A guide link in a small walking robot pivots on a steel ball that must stand off a micro servo's mounting lug. The ball's base, 3.4 mm across, sits 5.7 mm above the lug's face, and the ball's centre 2.5 mm higher still; an M2 screw runs from behind the lug through everything to a nut on top. The link pulls sideways with up to 3 N, the servo's case begins 3 mm from the screw's axis, and 60 pieces are needed a year to fill the gap between lug and ball.

With the screw taking the tension, this piece only has to stay square and stiff in compression, so it is a plain spacer turned from aluminium bar. Its length is the gap, 5.7 mm, and its bore is 2.1 mm, close on the screw so that the ball stays in place.

The diameter is the real choice. The link's 3 N acts 8.2 mm above the lug and tries to tip the post with 25 N mm. At 3.5 mm across, with 0.2 mm edge breaks, the foot bears on a ring of 1.05 to 1.55 mm radius. Under 16 N of clamping it would tip over its edge. To stay shut all round it needs 44 N, which is the moment divided by the ring's core radius of 0.57 mm, and an M2 screw still gives well over that. The same 3.5 mm leaves a flat of 3.1 mm under the ball's 3.4 mm base, and 1.25 mm to the servo's case.

The model, in OpenSCAD:

```openscad
// Link post.

$fn = 96;

LUG_THICK = 2;
MICRO_LUG = 19;
MICRO_LUG_TOP = MICRO_LUG + LUG_THICK;
HORN_FACE = 29;
POST_BORE = 2.1;
ARM = 2;
PIVOT_FLANGE = 0.3;
SHANK_FACE = HORN_FACE - ARM - PIVOT_FLANGE;
// its screw comes from behind, where a nut has no room for a spanner
SMALL_POST_D = 3.5;
SMALL_POST_LENGTH = SHANK_FACE - MICRO_LUG_TOP;

module spacer(d, length, edge = 0.2) {
    rotate_extrude()
        polygon([
            [POST_BORE / 2, 0],
            [d / 2 - edge, 0],
            [d / 2, edge],
            [d / 2, length - edge],
            [d / 2 - edge, length],
            [POST_BORE / 2, length]
        ]);
}

spacer(SMALL_POST_D, SMALL_POST_LENGTH);
```
